- Joins the rear of a travelling gantry arm to its rail carriages, and carries the drive motor.
- Datum: rear face of the arm's upright end plate, at mid-width, level with the carriages' tops. x is sideways, y backward, z up.
- End plate: 12.7 mm thick, free for fixing from z = 20 to 60.
- Two carriages, 61.4 mm long and 34 mm wide, at x = ±62, y = 30.3, each with four M4 threads on a 26 mm square.
- Motor: size 23, 56.4 mm square, 91 mm tall, upright, shaft down at x = 0, y = 58.3. Pilot 38.1 mm; M5 holes on a 47.14 mm square in a 5 mm flange. Its pinion, 33 mm across, is fitted before the motor goes in from above.
- End stops: rubber buffers, 8 mm higher than the carriages' tops, to be met at x = ±100, before they touch a carriage.
- Load: 768 N upward on the arm, of which up to 607 N comes here; drive force 127 N.
- 10 to 30 °C indoors. 600 a year.

An upright plate must stand on two flat carriages, so the part is an angle. Stock 6061 angle of 88.9 x 63.5 x 9.525 mm is sawn to 200 mm, milled flat and square on its two outer faces, then bored and drilled. That costs far less cutting than a solid block, and no weld can warp the seat. The milling is needed because stock angle may come 1° out of square, 1.1 mm over the short leg, and would twist the carriages on their rail. The model shows the legs unmilled: at most 0.3 mm may come off the long one, and 1.1 mm off the short one, which then bends with 8 MPa at most.

The long leg lies on the carriages and runs on under the motor, so rail and pinion are located by one piece. The pilot hole is 38.2 mm: it centres the motor and lets the 33 mm pinion through. The motor's screws find 9 mm of thread in the leg.

At worst 607 N lifts the arm. The carriages pull 30.3 mm behind the end plate, so neither leg bends with more than 607 x 30.3 / (200 x 8.425² / 6) = 8 MPa, even with 1.1 mm milled off: stiffness and thread length decide the thickness, not strength.

Four M6 bolts join the short leg to the end plate, 44 mm up. They sit at x = ±35 and ±62, beside the motor and not behind it.

The ends reach 7.3 mm past the carriages, so the buffers strike the foot and spare the ball carriages.

The model, in OpenSCAD:

```openscad
// Arm foot, drawn in the arm's own frame: the brief's datum lies at
// (0, 277.7, -170.5) here, and the axes point the same ways.

$fn = 96;

eps = 0.01;

CLEARANCE_M4 = 4.5;
CLEARANCE_M6 = 6.6;

PLATE = 12.7;
RAIL_SEAT_DEPTH = 1.5;

// Ball carriage of the rail
RAIL_15_TOP = 28;
RAIL_15_HOLES = [26, 26];

// NEMA 23 stepper
X_MOTOR_PITCH = 47.14;
X_MOTOR_SCREW = 5;
X_MOTOR_PILOT = 38.1;

X_BEAM_TOP = 600;
ARM_Z = 797;
ARM_BACK = 265;
X_CARRIAGES = [-62, 62];
ARM_FOOT = [88.9, 63.5, 9.525];
ARM_FOOT_L = 200;
REAR_RAIL_Y = 308;
REAR_RAIL_Z = X_BEAM_TOP - RAIL_SEAT_DEPTH;
PINION_Y = 336;
ARM_FOOT_Z = REAR_RAIL_Z + RAIL_15_TOP - ARM_Z;
FOOT_BOLTS_X = [-62, -35, 35, 62];
FOOT_BOLTS_Z = ARM_FOOT_Z + 44;

// Stock angle along x: its corner at the origin, its legs along y and z.
module angle(legs, length) {
    t = legs[2];
    rotate([90, 0, 90])
        linear_extrude(length, center = true)
            polygon([
                [0, 0], [legs[0], 0], [legs[0], t],
                [t, t], [t, legs[1]], [0, legs[1]]
            ]);
}

// Hole through a leg, down from its face at z = 0.
module bore(d) {
    translate([0, 0, -ARM_FOOT[2] - eps])
        cylinder(d = d, h = ARM_FOOT[2] + 2 * eps);
}

module motor_seat() {
    bore(X_MOTOR_PILOT + 0.1);
    for (x = [-1, 1], y = [-1, 1])
        translate([x, y, 0] * X_MOTOR_PITCH / 2)
            bore(X_MOTOR_SCREW);
}

module carriage_screws() {
    for (x = [-1, 1], y = [-1, 1])
        translate([x * RAIL_15_HOLES[0] / 2, y * RAIL_15_HOLES[1] / 2, 0])
            bore(CLEARANCE_M4);
}

module foot() {
    difference() {
        translate([0, ARM_BACK + PLATE, ARM_FOOT_Z])
            angle(ARM_FOOT, ARM_FOOT_L);

        translate([0, PINION_Y, ARM_FOOT_Z + ARM_FOOT[2]])
            motor_seat();

        for (x = FOOT_BOLTS_X)
            translate([x, ARM_BACK + PLATE + ARM_FOOT[2], FOOT_BOLTS_Z])
                rotate([-90, 0, 0])
                    bore(CLEARANCE_M6);

        for (x = X_CARRIAGES)
            translate([x, REAR_RAIL_Y, ARM_FOOT_Z + ARM_FOOT[2]])
                carriage_screws();
    }
}

foot();
```
